One shaft carries everything that turns in this 3000 r/min servo motor. Stations are mm behind the mounting face; the output end is at -55.

- Coupling: 24 h6, plain, 50 usable.
- Oil seal: 30 bore, its lip near -0.5, slipped on from the front.
- Front bearing: 30 bore, 7 to 23. It fixes the shaft both ways.
- Rotor core: 32 bore, 26 to 64, shrunk on from the rear.
- Rear bearing: 20 bore, 74 to 88.
- A fixed plate with a 14.6 hole, 94 to 100.
- Encoder hub: 10 mm socket, 101 to 105.5, held by an M3 screw.

At the output end act 980 N across, 490 N along the axis and 14.3 N m. Run-out between the seats matters most. Make 20,000 a year.

Nominal bending stress is highest at the 24 mm section's step: 980 N × 51 mm gives 37 MPa, so plain C45 is enough. It also takes induction hardening, which the seal's track needs.

Diameters fall from a 37 collar toward both ends, so each piece slides on from its own side. The collar, from 23 to 26, stops the front bearing on one face and the core on the other. A circlip groove, 28.6 across, holds the bearing from the front. A cone from 28.5 to 30 leads the seal's lip on, and a 1 mm radius eases the step to 24.

The core's seat is 32.04 for the shrink fit. The bearing seats are 0.01 over size and the encoder stub 0.02. A 26 neck stops the rear bearing. The tail is 14, with 0.3 a side in the plate. All seats are ground in one holding between centres, which keeps them true to each other; for this the M3 hole still needs a 60° countersink.

The model, in OpenSCAD:

```openscad
// Shaft.

$fn = 96;
eps = 0.01;

OUTPUT_D = 24;
OUTPUT_L = 55;
LEAD_IN = 0.5;
PITCH = [[2.5, 0.45], [3, 0.5], [4, 0.7], [5, 0.8]];
FRONT_BEARING = [30, 62, 16];
FRONT_BEARING_AT = 7;
REAR_BEARING = [20, 47, 14];
REAR_BEARING_AT = 74;
COLLAR_AT = FRONT_BEARING_AT + FRONT_BEARING[2];
CIRCLIP_GROOVE_D = 28.6;
CIRCLIP_GROOVE_W = 1.6;
STACK_AT = 26.5;
LAMINATION_T = 0.5;
LAMINATIONS = 74;
STACK_L = LAMINATION_T * LAMINATIONS;  // the stator's stack; the rotor core is centred on its middle
CORE_BORE = 32;
CORE_SHRINK = 0.04;
MAGNET_L = 18.2;
SPACER_T = 1.6;
CORE_L = 2 * MAGNET_L + SPACER_T;
CORE_AT = STACK_AT + (STACK_L - CORE_L) / 2;
STEP_AT = -4;
STEP_NOSE_D = 28.5;
STEP_NOSE_L = 2;
STEP_R = 1;
CENTRE_D = 2;
CENTRE_CONE_D = 4.25;
CENTRE_DEEP = 5;
JOURNAL_FIT = 0.01;  // k5 under the bearings
STUB_FIT = 0.02;     // p5 under the encoder hub
COLLAR_D = 37;
NECK_D = 26;
TAIL_D = 14;
STUB_D = 10;
STUB_AT = 100.5;
STUB_END = 105.5;
STUB_THREAD = 7.5;

function drill_depth(size, thread) = thread + 2 * lookup(size, PITCH);

module blind_hole(d, depth) {
    rotate_extrude()
        polygon([[0, eps], [d / 2, eps], [d / 2, -depth], [0, -depth - 0.3 * d]]);
}

module tapped_hole(size, thread) {
    blind_hole(size - lookup(size, PITCH), drill_depth(size, thread));
    translate([0, 0, -thread])
        cylinder(d = size, h = thread + eps);
}

// (radius, z) from the output end to the collar.
function shaft_front() =
    let (out = OUTPUT_D / 2, journal = (FRONT_BEARING[0] + JOURNAL_FIT) / 2, c = LEAD_IN)
    [
        [out - c, -OUTPUT_L],
        [out, c - OUTPUT_L],
        for (k = [0 : 24])
            let (a = 180 - 90 * k / 24)
            [out + STEP_R + STEP_R * cos(a), STEP_AT - STEP_R + STEP_R * sin(a)],
        [STEP_NOSE_D / 2, STEP_AT],
        [journal, STEP_AT + STEP_NOSE_L],
        [journal, COLLAR_AT],
        [COLLAR_D / 2 - c, COLLAR_AT],
        [COLLAR_D / 2, COLLAR_AT + c]
    ];

// (radius, z) from the collar to the encoder end
function shaft_rear() =
    let (
        c = LEAD_IN,
        steps = [
            [COLLAR_D, CORE_AT],
            [CORE_BORE + CORE_SHRINK, CORE_AT + CORE_L],
            [NECK_D, REAR_BEARING_AT],
            [REAR_BEARING[0] + JOURNAL_FIT, REAR_BEARING_AT + REAR_BEARING[2] + c],
            [TAIL_D, STUB_AT],
            [STUB_D + STUB_FIT, STUB_END]
        ]
    )
    [
        for (k = [0 : len(steps) - 1])
            let (r = steps[k][0] / 2, z = steps[k][1])
            each concat(k > 0 ? [[r, steps[k - 1][1]]] : [], [[r, z - c], [r - c, z]])
    ];

cone = (CENTRE_CONE_D - CENTRE_D) / 2 / tan(30);
centre = [
    [0, CENTRE_DEEP + 0.3 * CENTRE_D - OUTPUT_L],
    [CENTRE_D / 2, CENTRE_DEEP - OUTPUT_L],
    [CENTRE_D / 2, cone - OUTPUT_L],
    [CENTRE_CONE_D / 2, -OUTPUT_L]
];

module shaft() {
    difference() {
        rotate_extrude()
            polygon(concat(centre, shaft_front(), shaft_rear(), [[0, STUB_END]]));

        // DIN 471 groove
        translate([0, 0, FRONT_BEARING_AT - CIRCLIP_GROOVE_W])
            linear_extrude(CIRCLIP_GROOVE_W)
                difference() {
                    circle(d = COLLAR_D);
                    circle(d = CIRCLIP_GROOVE_D);
                }

        translate([0, 0, STUB_END])
            tapped_hole(3, STUB_THREAD);
    }
}

shaft();
```
